Needed: something that turns with a drone's lift motor, draws air up through its windings and keeps falling rain off it.

- Datum: the rotor axis at the top face of the motor's bell; z up.
- The bell is 110 mm across and open between six spokes.
- Three M3 threads in its top face, on a radius of 30 mm, 120 degrees apart. The screws are 14 mm long and need 6 mm of thread.
- A hub within 39 mm diameter rises through the middle to z = 18, where the propeller clamp begins.
- Two blade bolts with their nuts stick out below the clamp, 40 mm to either side of the axis. Their ends reach down to z = 9, and they turn with the motor.
- Speed: up to 2,400 rpm. Half of the motors turn clockwise, half counterclockwise, and all use the same part.
- Hot air from the windings, sun, pesticide mist.
- Volume: 80,000 a year.

The part is a radial fan with a roof, moulded in glass-filled nylon, PA6-GF30, which tolerates the warm air.

A 2 mm plate, 130 mm across, sits 6 mm above the bell and overhangs it by 10 mm all round, so rain falls clear. Eighteen vanes hang from the plate and reach down to the bell's face. They run from 40 to 61 mm radius and throw air out through the gap, which draws more up between the spokes. The vanes are straight and radial, so the fan works equally in both directions and one mould serves all motors.

Three posts, 7 mm across and 6 mm high, carry the plate. With the plate they take up 8 mm of each screw and leave 6 mm for the thread. The 42 mm hole clears the hub, and 10 mm of air remains under the propeller clamp. Under the ends of the blade bolts it is only 1 mm, which will do because they turn with the plate, but the plate can't grow thicker or sit higher there.

At 2,400 rpm the rim moves at 16 m/s, so the stress from spinning is well under 1 MPa. Vanes and posts have 1 degree of draft and leave the mould along the axis.

The part in FreeCAD (millimetres):

```python
"""Cooling cover. The bell's top face, the brief's z = 0, is at z = 80 here."""

import math
import FreeCAD as App
import Part
from FreeCAD import Vector

UP = Vector(0, 0, 1)
DOWN = Vector(0, 0, -1)
BELL_TOP = 80
FAN_D, FAN_Z, FAN_TOP, FAN_VANES = 130, 86, 88, 18
FAN_SCREWS = [(30 * math.cos(math.radians(a)), 30 * math.sin(math.radians(a))) for a in (90, 210, 330)]


def oblong(x0, x1, y0, y1, z):
    return Part.makePolygon([Vector(x0, y0, z), Vector(x1, y0, z), Vector(x1, y1, z), Vector(x0, y1, z), Vector(x0, y0, z)])


def pad(x0, x1, y0, y1, z0, z1, draft):
    """An outline extruded from z0 to z1, narrowing by the draft."""
    d = abs(z1 - z0) * math.tan(math.radians(draft))
    return Part.makeLoft([oblong(x0, x1, y0, y1, z0), oblong(x0 + d, x1 - d, y0 + d, y1 - d, z1)], True, True)


def post(at, d, height, draft, way=UP):
    """A boss, pin or cored hole that is d across where it starts."""
    return Part.makeCone(d / 2, d / 2 - height * math.tan(math.radians(draft)), height, at, way)


r = FAN_D / 2
disc = Part.makeCylinder(r, FAN_TOP - FAN_Z, Vector(0, 0, FAN_Z))
rim = [e for e in disc.Edges if e.BoundBox.ZMin > FAN_TOP - 0.01]
disc = disc.makeFillet(1, rim)
disc = disc.cut(Part.makeCylinder(21, FAN_TOP - FAN_Z, Vector(0, 0, FAN_Z)))

vane = pad(40, r - 4, -0.7, 0.7, FAN_Z, BELL_TOP, 1)
vanes = [vane.rotated(Vector(0, 0, 0), UP, i * 360 / FAN_VANES) for i in range(FAN_VANES)]
bosses = [post(Vector(x, y, FAN_Z), 7, FAN_Z - BELL_TOP, 1, DOWN) for x, y in FAN_SCREWS]
holes = [post(Vector(x, y, BELL_TOP), 3.5, FAN_TOP - BELL_TOP, 0.5) for x, y in FAN_SCREWS]

cover = disc.multiFuse(vanes + bosses).removeSplitter()
for hole in holes:
    cover = cover.cut(hole)

result = cover
Part.show(result)
```
